The body carries a hand-operated laboratory valve on its panel and takes the thrust of its spring stack. Lengths run rearward from the panel face; angles run clockwise from the top, seen from the front.

- Panel: two M4 screws from the front, 13.5 mm from the axis, at 157° and 337°.
- Adjusting screw: M14 x 1, on the axis, pushed forward with 2 kN. It needs at least 6 mm of thread and reaches 8.2 mm.
- Thrust bearing: 20 mm diameter, from 8.2 mm (7.7 mm when slackened). 18 mm spring washers follow.
- Stop ring: seats at 18.5 mm; 36 mm outside, spigot 32.96 x 1.7 mm. Its 3 mm dowel stands 3 mm forward at 0°, radius 13.5 mm.
- Three M4 screws from the rear, radius 13.5 mm, at 90°, 210° and 330°, reach 5.5 mm past the seat and pull 2 kN together.
- A 20-part dial must show outside a 19 mm hub.
- Room: 40 mm diameter. Solvent may drip on it.
- 3,000 a year.

The bores, thread and lip are concentric, so the body is turned from 303 stainless bar, with bore and thread cut in one chucking.

The front wall is 5.5 mm thick and a 1 mm boss lengthens the thread to 6.5 mm. Shear there is about 2,000 N / (π x 13 x 0.75 x 6.5 mm²) = 10 MPa. Behind the wall the bore is 20.2 mm, which clears the bearing.

A lip, 33 mm inside and 1.5 mm deep, centres the stop ring. It is shorter than the ring's 1.7 mm spigot, so the ring seats on the inner face and not on the lip.

The panel hole at 337° almost lines up with the rear one at 330°. They are drilled 6.1 and 8.1 mm deep, which leaves 4.3 mm of steel between them. The dowel hole is 3.1 mm wide and 3.5 mm deep.

Twenty ticks, 18° apart, are engraved just outside the boss.

The model, in FreeCAD:

```python
"""Body."""

from math import cos, radians, sin

import FreeCAD as App
import Part
from FreeCAD import Vector

BODY_D, EDGE = 36, 0.3
R = BODY_D / 2
CORE = {3: 2.5, 4: 3.3}
BODY_L = 18.5
LIP_D = 33
LIP_L = 1.5
BOSS_D, BOSS_H, BODY_WALL = 18, 1, 5.5
BODY_BORE = 20.2
BOLT_R = 13.5
PANEL_AT, PANEL_THREAD, PANEL_DRILL, PANEL_SINK = (157, 337), 5, 6.1, 5  # M4, for the instrument's panel
BOLT_AT = (90, 210, 330)
BOLT_THREAD = 7
BOLT_DRILL = 8.1
BOLT_SINK = 4.4
DOWEL_HOLE = 3.1
DOWEL_DEPTH = 3.5
TICKS, TICK_R, TICK_L, TICK_DEPTH = 20, 10.2, 1.2, 0.2  # the adjusting screw's dial
ADJUST_D = 14

ORIGIN, X, Z = Vector(0, 0, 0), Vector(1, 0, 0), Vector(0, 0, 1)


def polar(radius, *angles):
    return [(radius * cos(radians(a)), radius * sin(radians(a))) for a in angles]


DOWEL = (BOLT_R, 0)
BOLTS = polar(BOLT_R, *BOLT_AT)


def turned(*outline):
    """A solid of revolution about z from its half section: (r, z)."""
    points = [Vector(r, 0, z) for r, z in outline]
    return Part.Face(Part.makePolygon(points + points[:1])).revolve(ORIGIN, Z, 360)


def tap(d, thread, depth, sink):
    """A countersunk blind tapped hole, down from the origin."""
    return turned((0, 0), (sink / 2, 0), (d / 2, (d - sink) / 2), (d / 2, -thread), (CORE[d] / 2, -thread), (CORE[d] / 2, -depth), (0, -depth))


end = BODY_L + LIP_L
body = turned(
    (ADJUST_D / 2, -BOSS_H), (BOSS_D / 2 - BOSS_H, -BOSS_H), (BOSS_D / 2, 0),
    (R - EDGE, 0), (R, EDGE),
    (R, end - EDGE), (R - EDGE, end),
    (LIP_D / 2, end), (LIP_D / 2, BODY_L),
    (BODY_BORE / 2 + EDGE, BODY_L), (BODY_BORE / 2, BODY_L - EDGE),
    (BODY_BORE / 2, BODY_WALL), (ADJUST_D / 2, BODY_WALL),
)

panel_hole = tap(4, PANEL_THREAD, PANEL_DRILL, PANEL_SINK).rotated(ORIGIN, X, 180)
for x, y in polar(BOLT_R, *PANEL_AT):
    body = body.cut(panel_hole.translated(Vector(x, y, 0)))

bolt_hole = tap(4, BOLT_THREAD, BOLT_DRILL, BOLT_SINK)
for x, y in BOLTS:
    body = body.cut(bolt_hole.translated(Vector(x, y, BODY_L)))

dowel_hole = Part.makeCylinder(DOWEL_HOLE / 2, DOWEL_DEPTH, Vector(*DOWEL, BODY_L - DOWEL_DEPTH))
body = body.cut(dowel_hole)

# a tick is a groove with sides at 45 degrees and a half cone at each end
tick_h = 0.9 * TICK_DEPTH
tick_top = TICK_DEPTH - tick_h
inner, outer = TICK_R - TICK_L / 2, TICK_R + TICK_L / 2
groove = Part.Face(Part.makePolygon([
    Vector(inner, -TICK_DEPTH, 0), Vector(inner, TICK_DEPTH, 0),
    Vector(inner, tick_top, tick_h), Vector(inner, -tick_top, tick_h),
    Vector(inner, -TICK_DEPTH, 0),
])).extrude(Vector(TICK_L, 0, 0))
half_cone = Part.makeCone(TICK_DEPTH, tick_top, tick_h, ORIGIN, Z, 180)
tick = groove.multiFuse([
    half_cone.rotated(ORIGIN, Z, 90).translated(Vector(inner, 0, 0)),
    half_cone.rotated(ORIGIN, Z, -90).translated(Vector(outer, 0, 0)),
]).removeSplitter()
ticks = [tick.rotated(ORIGIN, Z, i * 360 / TICKS) for i in range(TICKS)]

result = body.cut(ticks)
Part.show(result)
```
